Inside a drone's folded sheet frame, a 16 mm leg shaft needs firm support where it passes a web only 1.5 mm thick. The part lies flat on the web's inner face and holds a plain bush of 21 mm outside diameter on the shaft's axis; 31 mm toward the frame's end and 7.7 mm below that axis it also anchors a shoulder screw with an M6 thread, on which a link pulls with up to 3 kN. The shaft presses with 1.8 kN. Room ends 31 mm above the axis, at the head of a screw under the frame's top, and 43 mm behind it, and 160 parts are made a year.

Two holes must keep their distance under load, and the thin web cannot hold either a bush or a thread. A flat plate does both. I cut it by laser from 6 mm 6061-T6, then ream the bush's seat and drill and tap the rest in one jig, so that the axes agree from part to part.

The thickness comes from the M6 thread, which gets one diameter of engagement. The bush then presses on its seat with only 1,800 / (21 x 6) = 14 MPa.

Three tapped M5 holes spread round the shaft hold the plate to the web, with the screws' heads outside, where a driver reaches them. The outline, 64.5 by 39 mm with 5 mm corners, wraps these holes and reaches out to the link's anchor.

CAD program (CadQuery, mm):

```python
"""Leg bracket. The origin lies on the leg shaft's axis, here called the root; x points toward the frame's end, y up, and z through the plate."""

import math
import cadquery as cq

ANCHOR_L, ANCHOR_ANGLE = 32, -14  # the link's anchor, from the root: distance, and angle from x
BRACKET_T = 6
BRACKET_OUTLINE = [(-26, -12), (-8, -14.5), (38.5, -15), (38.5, -2), (22, 19.5), (-16, 24), (-26, 2)]  # from the root
BRACKET_SCREWS = [(-19, -5), (-12, 17), (18, 13)]  # from the root: x, y
ROOT_BUSH_D = 21


def sin(degrees):
    return math.sin(math.radians(degrees))


def cos(degrees):
    return math.cos(math.radians(degrees))


ANCHOR_AT = (ANCHOR_L * cos(ANCHOR_ANGLE), ANCHOR_L * sin(ANCHOR_ANGLE))
BRACKET_HOLES = [(ROOT_BUSH_D, [(0, 0)]), (6, [ANCHOR_AT]), (5, BRACKET_SCREWS)]


def bracket_outline():
    return cq.Sketch().polygon(BRACKET_OUTLINE + BRACKET_OUTLINE[:1]).vertices().fillet(5)


bracket = cq.Workplane("XY").placeSketch(bracket_outline()).extrude(BRACKET_T)
for d, places in BRACKET_HOLES:
    bracket = bracket.faces(">Z").workplane(origin=(0, 0, 0)).pushPoints(places).hole(d)

result = bracket
```
